- Two horizontal frame tubes of a drone meet here at 90°. This piece joins them and keeps them square.
- Tubes: 22 mm outside, 20 mm bore. Their centre lines cross at the datum, and each tube ends 12 mm short of it.
- Each tube has a 3.1 mm hole in its upper wall, 15 mm from its end, for a 3 × 10 mm dowel that fixes its angle.
- Worst load: a rotor pair lifts with 37 N, 350 mm from the corner, while the pair on the other tube is dead. Taken wholly at the joint, that is 13 N m.
- The corner is exposed and gets handled when the craft is carried.
- Quantity: 48 a year, used outdoors.

A square joint in two thin tubes calls for plugs inside them, since the joint then stands only 1 mm outside the tubes. I mill the elbow from 24 mm 6061 plate as an L, then stand it on each back in turn to round and hollow a spigot.

The block is a 24 mm cube, so its faces meet the tube ends 12 mm from the crossing. Each spigot is 19.9 mm across, which leaves 0.1 mm for adhesive, and 25 mm long with a 0.5 mm lead-in. A 15 mm bore takes out weight. At 13 N m the spigot sees about 29 MPa, with the dowel's hole allowed for.

The dowel seats are reamed to 2.98 mm through the upper wall, 15 mm from the block, so the pins press in and hold the angle while the bond cures. The outer upright edge is rounded to 8 mm for hands.

The model, in build123d:

```python
"""Corner elbow."""

import math
from build123d import *

TUBE = 22
TUBE_WALL = 1
ELBOW, ELBOW_ROUND, ELBOW_SPIGOT, ELBOW_BORE = 24, 8, 25, 15
GLUE_PLAY = 0.1
LEAD_IN = 0.5
DOWEL = 3
DOWEL_PRESS = 0.02
DOWEL_IN = 15
DOWEL_SEAT = DOWEL - DOWEL_PRESS
BOOM = 30
UP = (Align.CENTER, Align.CENTER, Align.MIN)


def turned(x, y, angle):
    c, s = math.cos(math.radians(angle)), math.sin(math.radians(angle))
    return x * c - y * s, x * s + y * c


def spun(profile):
    """A turned body about z from its (radius, z) corners."""
    with BuildPart(mode=Mode.PRIVATE) as body:
        with BuildSketch(Plane.XZ):
            Polygon(*profile, align=None)
        revolve(axis=Axis.Z)
    return body.part


def drill_point(diameter):
    return diameter / 2 / math.tan(math.radians(59))


def drilled(diameter, depth):
    """A blind hole from z = 0 down, with the drill's point."""
    return spun([(0, 0), (0, -depth - drill_point(diameter)), (diameter / 2, -depth), (diameter / 2, 0)])


def dowel_seat():
    """Reamed from z = 0 up."""
    Cylinder(DOWEL_SEAT / 2, BOOM, align=UP, mode=Mode.SUBTRACT)


def spigot(diameter, length):
    """From z = 0 down, with a lead-in at its tip."""
    return spun([(0, -length), (diameter / 2, -length), (diameter / 2, -LEAD_IN), (diameter / 2 - LEAD_IN, 0), (0, 0)])


ELBOW_PIN = TUBE - 2 * TUBE_WALL - GLUE_PLAY
ELBOW_DRILL = ELBOW_SPIGOT + 3
ELBOW_DOWELS = [turned(ELBOW / 2 + DOWEL_IN, 0, a) for a in (0, 90)]

end = ELBOW / 2 + ELBOW_SPIGOT
with BuildPart() as elbow:
    Box(ELBOW, ELBOW, ELBOW)
    fillet(elbow.edges().filter_by(Axis.Z).sort_by_distance((-ELBOW, -ELBOW, 0))[0], ELBOW_ROUND)
    with Locations(Plane.YZ.offset(end), Plane.ZX.offset(end)):
        add(spigot(ELBOW_PIN, ELBOW_SPIGOT))
        add(drilled(ELBOW_BORE, ELBOW_DRILL), mode=Mode.SUBTRACT)
    with Locations(*ELBOW_DOWELS):
        dowel_seat()

result = elbow.part
```
